- Upright at each corner of a robot's control cabinet. It carries the deck with three arms on it, and closes the corner between two side panels.
- Datum: top of the floor plate, at the middle of the corner's outer face. That face is 82 mm wide, and the post should lie flush with it.
- Floor plate at height 0: two holes for M8 screws, 40 mm apart and 20 mm behind the face. The screws reach 15 mm into the post.
- Deck underside at height 715 mm: two holes in the same places. Here the screws reach 13 mm in.
- Load: 1.8 kN of push or pull when all the arms brake at once, and 0.3 kN of weight.
- Indoors, in dust and oil mist; the outer face is seen.
- 80 a year.

The post has to fill an 82 mm corner and take two screws at each end. A stock slotted profile of 40 x 80 mm does both: it leaves 1 mm on each side, and its two cores lie 40 mm apart, right under the holes. At 80 pieces a year a section of our own isn't worth a die.

The profile is 6063-T6, sawn to 715 mm. The square ends set the deck's height, so the length matters more than anything else on the piece. Each core is tapped M8, 18 mm deep, at both ends, which leaves room below the 15 mm screws.

The section keeps about 1,550 mm² of metal, so 2.1 kN stresses it by 1.4 MPa. A pull of 1.8 kN is 0.9 kN a screw. Strength doesn't decide the size; the corner and the screws do. The slots stay open, and anodising protects the surface.

CAD program (CadQuery, mm):

```python
"""Cabinet post. The origin is at the middle of its lower end, 20 mm behind the datum on the outer face; x points out of the corner, and z up."""

import cadquery as cq

DECK_Z = 850
DECK_T = 15
BALLAST_Z = 100
BALLAST_T = 20
PROFILE, SLOT_DEPTH = 30, 9
PITCH = {8: 1.25}

FLOOR_Z = BALLAST_Z + BALLAST_T

length = DECK_Z - DECK_T - FLOOR_Z
cells, size = 2, 40
thread, thread_depth = 8, 18
half, depth = size / 2, SLOT_DEPTH * size / PROFILE
cores = [(0, -size / 2), (0, size / 2)]

# The slot in the +x side of a cell
slot_half = [(half, -4.1), (half - 2.2, -4.1), (half - 2.2, -0.26 * size), (half - depth / 2, -0.26 * size), (half - depth, -4.1)]
slot = (
    cq.Workplane("XY")
    .polyline([*slot_half, *((x, -y) for x, y in slot_half[::-1])])
    .close()
    .extrude(length)
)

post = (
    cq.Workplane("XY")
    .box(size, cells * size, length, centered=(True, True, False))
    .edges("|Z")
    .chamfer(1)
)
for y, angle in ((-half, 0), (half, 0), (half, 90), (half, 180), (-half, 180), (-half, 270)):
    post = post.cut(slot.rotate((0, 0, 0), (0, 0, 1), angle).translate((0, y, 0)))

# A thread is drawn at its major diameter
result = (
    post.faces(">Z")
    .workplane(origin=(0, 0, length))
    .rect(size - 5, size / 3)
    .cutThruAll()
    .faces(">Z")
    .workplane(origin=(0, 0, length))
    .pushPoints(cores)
    .cboreHole(thread - PITCH[thread], thread, thread_depth)
    .faces("<Z")
    .workplane(origin=(0, 0, 0))
    .pushPoints(cores)
    .hole(thread, thread_depth)
)
```
